Every control surface of a foam model airplane needs a lever that turns a pushrod's pull into rotation, so 12,000 are wanted a year. The rod ends in a snap clevis with a 1 mm pin and a 1.6 mm gap; the pin must stand level with the hinge line, 13.5 mm out from the surface's face, so that throw is equal both ways, and it brings up to 5.7 N. The foam is free for mounting from 6 to 20 mm behind the hinge line, and on its far side, 3.6 mm from the face, lies a 0.9 mm thick plate with a slot of 1.5 x 8.05 mm, centred 13 mm behind the hinge line.

Foam can't hold a screw, so the lever clamps it from both sides. I mould it in PA6, which is tough enough for snap barbs.

The blade is 1.4 mm thick and runs 0.1 mm clear on each side in the clevis. It leans forward from its foot to bring the 1.1 mm eye level with the hinge line. At its 10 mm wide root, 5.7 N x 13.5 mm gives about 3 MPa.

A sole of 10 x 14 x 1.2 mm spreads the load on the foam. Two prongs, 1.1 mm wide, pass through the foam and catch behind the plate with 0.35 mm barbs. The rod's pull tries to tip the sole, which puts about 7 N on one prong, or 5 MPa. The mould parts through the blade, so eye and barbs need no slides.

The part in build123d (millimetres):

```python
"""Horn."""

import math
from build123d import *

EYE_D = 1.1
HORN_HIGH, HORN_THICK, HORN_FOOT, HORN_FOOT_HALF, HORN_SOLE = 13.5, 1.4, (6, 20), 5, 1.2
HORN_GRIP, PRONGS, PRONG_WIDE, PRONG_BARB = 3.6, (9, 17), 1.1, 0.35  # two barbed prongs pass through the foam and snap into a back plate
BACK_PLATE = (7, 13, 0.9)
DOWN = (Align.CENTER, Align.CENTER, Align.MAX)


def corners(points, grow=0):
    """Each corner (u, v, radius) of an outline grown by an amount: where its rounding starts, its middle, where it ends, and its radius (+ turns left)."""
    flat = [Vector(p[0], p[1]) for p in points]
    hand = math.copysign(1, sum(a.cross(b).Z for a, b in zip(flat, flat[1:] + flat[:1])))
    out = []
    for k, here in enumerate(flat):
        come, go = (here - flat[k - 1]).normalized(), (flat[(k + 1) % len(flat)] - here).normalized()
        turn = math.atan2(come.cross(go).Z, come.dot(go))
        way = math.copysign(1, turn)
        here += Vector(come.Y + go.Y, -come.X - go.X) * (hand * grow / (1 + come.dot(go)))
        radius = max(points[k][2] + grow * way * hand, 0.2) if len(points[k]) > 2 else 0
        back = radius * math.tan(abs(turn) / 2)
        out.append((here - come * back, here + (go - come).normalized() * (radius / math.cos(turn / 2) - radius), here + go * back, radius * way))
    return out


def outline(points, grow=0):
    bends, edges = corners(points, grow), []
    for (start, middle, end, radius), after in zip(bends, bends[1:] + bends[:1]):
        if radius:
            edges.append(Edge.make_three_point_arc(start, middle, end))
        if (after[0] - end).length > 1e-6:
            edges.append(Edge.make_line(end, after[0]))
    return Wire(edges)


HORN_OUTLINE = [(HORN_FOOT[0], -0.5), (HORN_FOOT[1] - 4, -0.5), (1.2, -HORN_HIGH - 2.2, 2), (-3.4, -HORN_HIGH - 2.2, 2), (-1.2, -HORN_HIGH + 3, 2)]


def prong_outline(edge, out):
    catch = HORN_GRIP + BACK_PLATE[2]
    return [(edge + out * u, z) for u, z in ((-PRONG_WIDE, -0.5), (0, -0.5), (0, catch), (PRONG_BARB, catch), (PRONG_BARB, catch + 0.2), (-0.3, catch + 1.2), (-PRONG_WIDE, catch + 1.2))]


with BuildPart() as horn:
    with BuildSketch(Plane.YZ):
        add([Face(outline(points)) for points in (HORN_OUTLINE, prong_outline(PRONGS[0], -1), prong_outline(PRONGS[1], 1))])
        with Locations((0, -HORN_HIGH)):
            Circle(EYE_D / 2, mode=Mode.SUBTRACT)
    extrude(amount=HORN_THICK / 2, both=True)
    with Locations((0, sum(HORN_FOOT) / 2, 0)):
        Box(2 * HORN_FOOT_HALF, HORN_FOOT[1] - HORN_FOOT[0], HORN_SOLE, align=DOWN)

result = horn.part
```
